The last planet carrier of a small three-stage reducer is yours: it collects the torque of three planets and hands it to a coupling. Peak is 1.6 N m at 100 rpm, both ways.

Zero is the end face of the ring gear, up toward the output. The planets run below it on hardened 2 mm dowel pins, 8 mm long, at 9 mm radius and 120 degrees apart. The pins must stand out 4.9 mm, and the planets end level with the ring. A 688 ball bearing (8 x 16 x 5) sits from 3.85 to 8.85 mm, with a 0.5 mm shim under its inner ring. The coupling hub starts at 10.35 mm and is 6.5 mm long; its bore is 8.06 mm with flats 6.08 mm apart, and retaining compound fills the play.

The housing's bore is at least 25.8 mm up to the bearing. Greased, 50,000 a year.

Disc, bearing seat and drive stub line up on one axis, so they are pressed as one piece in sintered steel. The holes are reamed, the seat ground and the flats milled afterwards, because those are the fits that matter.

Each pin carries 1.6 / (3 × 0.009) = 59 N. The disc is 3.2 mm thick and grips 3.1 mm of the pin in a 1.98 mm hole. At 24.2 mm across, it leaves 2.1 mm of metal outside each hole and clears the housing.

The journal is 7 mm long, at 8.004 mm for a light press in the bearing. It ends in the shoulder that the hub sits on. Above it the stub drops to 7.98 mm, so the bearing slides over it before it meets its seat. Flats 6 mm apart carry the torque at about 58 MPa over 5.9 mm, and a 0.4 mm chamfer leads both bearing and hub on.

A grinding wheel can't reach into a sharp corner between journal and disc, and the radius left there would hold the shim off the disc. So a groove is turned at the journal's foot before the seat is ground, 0.5 mm wide and 0.2 mm deep. It lies under the shim, so the bearing keeps its whole seat, and the 7.6 mm of steel inside it carries the peak torque at about 19 MPa.

CAD program (build123d, mm):

```python
"""Output carrier. Z = 0 is the disc's underside, 0.15 mm above the end face of the ring gear."""

from math import cos, radians, sin
from build123d import *

LEAD_IN = 0.4  # chamfer of the stub's end
SHAFT_D = 8
DRIVE_AF = 6
SEAT_D, SLIP_D = SHAFT_D + 0.004, SHAFT_D - 0.02  # a ground k5 seat, and slip fits for retaining compound
HUB_H = 6.5
STUB_L = HUB_H - 0.2  # the flats that a hub sits on
MODULE = 0.5
SUN_TEETH = 21
PLANET_TEETH = 15
PLANETS = 3
ORBIT_R = MODULE * (SUN_TEETH + PLANET_TEETH) / 2
PLANET_PIN_HOLE = 1.98
CARRIER_D, CARRIER_T, CARRIER_JOURNAL = 24.2, 3.2, 7
RELIEF_W, RELIEF_DEPTH = 0.5, 0.2  # groove for the grinding wheel at the journal's foot, under the shim


def polar(radius, angle):
    return radius * cos(radians(angle)), radius * sin(radians(angle))


def double_d(diameter, across):
    with BuildSketch() as section:
        Circle(diameter / 2)
        Rectangle(2 * diameter, across, mode=Mode.INTERSECT)
    return section.sketch


def prism(sketch, start, end, taper=0):
    """A sketch extruded from one height to another; taper is the draft by which it narrows on the way."""
    way = Vector(0, 0, 1 if end > start else -1)
    solids = []
    for face in sketch.faces():
        with BuildPart() as feature:
            extrude(face.moved(Pos(Z=start)), abs(end - start), dir=way)
            if taper:
                draft(feature.faces().filter_by(Axis.Z, reverse=True), Plane((0, 0, start), z_dir=way), taper)
        solids.append(feature.solid())
    return Part(solids)


def rod(diameter, start, end, taper=0, at=(0, 0)):
    """A round boss or core."""
    with BuildSketch() as section:
        with Locations(at):
            Circle(diameter / 2)
    return prism(section.sketch, start, end, taper)


def orbit():
    return [polar(ORBIT_R, k * 360 / PLANETS) for k in range(PLANETS)]


def carrier_disc():
    """A planet carrier's disc; its pins stand out below Z = 0."""
    with BuildPart() as carrier:
        with BuildSketch():
            Circle(CARRIER_D / 2)
            with Locations(orbit()):
                Circle(PLANET_PIN_HOLE / 2, mode=Mode.SUBTRACT)
        extrude(amount=CARRIER_T)
    return carrier.part


shoulder = CARRIER_T + CARRIER_JOURNAL
with BuildPart() as carrier:
    add(carrier_disc())
    add(rod(SEAT_D - 2 * RELIEF_DEPTH, CARRIER_T, CARRIER_T + RELIEF_W))
    add(rod(SEAT_D, CARRIER_T + RELIEF_W, shoulder))
    add(prism(double_d(SLIP_D, DRIVE_AF), shoulder, shoulder + STUB_L))
    chamfer(carrier.edges().group_by(Axis.Z)[-1], LEAD_IN)

result = carrier.part
```
